- Spans the grinding discs of a hand mill; holds the shaft's front end and takes the grinding thrust.
- Datum: the body's front face and the shaft axis; distances run forward.
- Body: two 7 mm holes, 2.5 mm deep, at ±51 mm; slots for M5 carriage bolts at ±60.5 mm, whose square necks are 5.48 mm.
- An 89 mm disc turns inside, and a clip on the shaft sweeps a 30 mm radius up to 29 mm forward.
- Shaft nose: 11.8 mm across, ending at 36 mm, with an 8 mm ball centred at 43.2 mm. All of these slide up to 2.7 mm further forward. A push-in ring for a 12 mm bore keeps the ball in.
- An M8 screw on the axis sets the ball; a wing nut locks it.
- 600 N forward, 116 N sideways at the nose.
- Washed often; comes off without tools.
- 50,000 a year.

A yoke with two feet does all of this in one piece. It is cast flat in sand, in iron, and tinned. Feet, spigots, socket and thread are cut in one set-up, so the bearing stands true to the spigots. These are 6.9 mm across and 2 mm high, with 0.1 mm of play.

The legs are 6 x 20 mm and stand 93 mm apart, 2 mm clear of the disc on each side. The yoke begins 30.5 mm forward, beyond the clip's furthest sweep, and deepens to 11.5 mm at the middle. With 300 N at each bolt it sees 300 x 30.5 / 286 mm³ = 32 MPa where it is 9.3 mm deep.

The middle boss holds three bores in line: 12 mm for the nose and the ring, 8.5 mm for the ball, and 10.5 mm of M8 thread. Square holes of 5.6 mm keep the bolts from turning, so the user needs only fingers on the nuts.

CAD program (CadQuery, mm):

```python
"""Bridge. The shaft lies along x, with the body's front face at x = -52; forward is toward -x."""

from math import radians, tan
import cadquery as cq

DRAFT, STOCK = 1.5, 2  # of the castings; stock on faces that are machined
FACE_X = -52
EAR_Y = 67
BOLT_Y = 60.5
SEAT_D = 14
SPIGOT_Y = 51
SPIGOT_D = 6.9
SPIGOT_H = 2
GAP, GAP_MAX = 0.3, 3
NOSE_X = -88
PAD_T, YOKE_H, LEG_Y, LEG_T = 6.5, 20, 46.5, 6
YOKE_IN, YOKE_CORNER, YOKE_OUT, NOSE_BOSS_D, BRIDGE_END = -82.5, -88.5, -94, 21, -111
SOCKET_D = 12
POCKET_D = 8.5
POCKET_X = -100.5
RING_T = 0.4
SOCKET_X = NOSE_X - (GAP_MAX - GAP) - RING_T
BOLT_HOLE = 5.6
STOCK_WIRE = 7.938
ADJUSTING_SCREW = (8, STOCK_WIRE, 25.5, 26.5, 30, 12, 13)


def along_x(x, y=0, z=0):
    """A place on the shaft or beside it, with its own z toward the body."""
    return cq.Workplane("YZ", origin=(x, y, z))


def boss(d, length, edge):
    """A round as it leaves the sand, along z: ends crowned for draft, edges rounded."""
    crown = d / 2 * tan(radians(2 * DRAFT))
    side = (
        cq.Sketch()
        .polygon([(0, 0), (d / 2, crown), (d / 2, length - crown), (0, length), (0, 0)])
        .vertices(">X")
        .fillet(edge)
        .reset()
    )
    return cq.Workplane("XZ").placeSketch(side).revolve(360, (0, 0, 0), (0, 1, 0))


def bridge_casting():
    """Parted at z = 0, with stock on the feet and the boss."""
    foot, pad, leg = FACE_X + SPIGOT_H + STOCK, FACE_X - PAD_T - STOCK, LEG_Y + LEG_T
    half = [
        (YOKE_IN, LEG_Y),
        (foot, LEG_Y),
        (foot, EAR_Y),
        (pad, EAR_Y),
        (pad, leg),
        (YOKE_CORNER, leg),
        (YOKE_OUT, NOSE_BOSS_D / 2 + 4),
    ]
    plan = cq.Sketch().polygon([*half, *[(x, -y) for x, y in reversed(half)], half[0]])
    for x, radius in ((YOKE_CORNER, 7), (YOKE_OUT, 20), (YOKE_IN, 4), (pad, 2)):
        corners = cq.selectors.BoxSelector((x - 0.01, -2 * EAR_Y, -1), (x + 0.01, 2 * EAR_Y, 1))
        plan = plan.reset().vertices(corners).fillet(radius).reset()
    yoke = (
        cq.Workplane("XY")
        .placeSketch(plan)
        .extrude(YOKE_H / 2, both=True, taper=DRAFT)
        .faces("<Z or >Z")
        .edges()
        .fillet(1)
    )
    nose = boss(NOSE_BOSS_D, YOKE_IN - 1 - BRIDGE_END + STOCK, 3)
    return yoke.union(nose.val().moved(along_x(BRIDGE_END - STOCK).plane.location))


part = bridge_casting().intersect(
    along_x(BRIDGE_END).rect(3 * EAR_Y, 3 * EAR_Y).extrude(FACE_X - BRIDGE_END)
)
for d, floor in ((SOCKET_D, SOCKET_X), (POCKET_D, POCKET_X), (ADJUSTING_SCREW[0], BRIDGE_END)):
    part = part.cut(along_x(floor).circle(d / 2).extrude(FACE_X - floor))

bolts = [(-BOLT_Y, 0), (BOLT_Y, 0)]
part = part.cut(along_x(FACE_X - PAD_T).pushPoints(bolts).circle(SEAT_D / 2).extrude(-PAD_T))
part = part.cut(along_x(FACE_X - PAD_T).pushPoints(bolts).rect(BOLT_HOLE, BOLT_HOLE).extrude(PAD_T))

spigots = [(-SPIGOT_Y, 0), (SPIGOT_Y, 0)]
part = part.union(along_x(FACE_X).pushPoints(spigots).circle(SPIGOT_D / 2).extrude(SPIGOT_H))

result = part
```
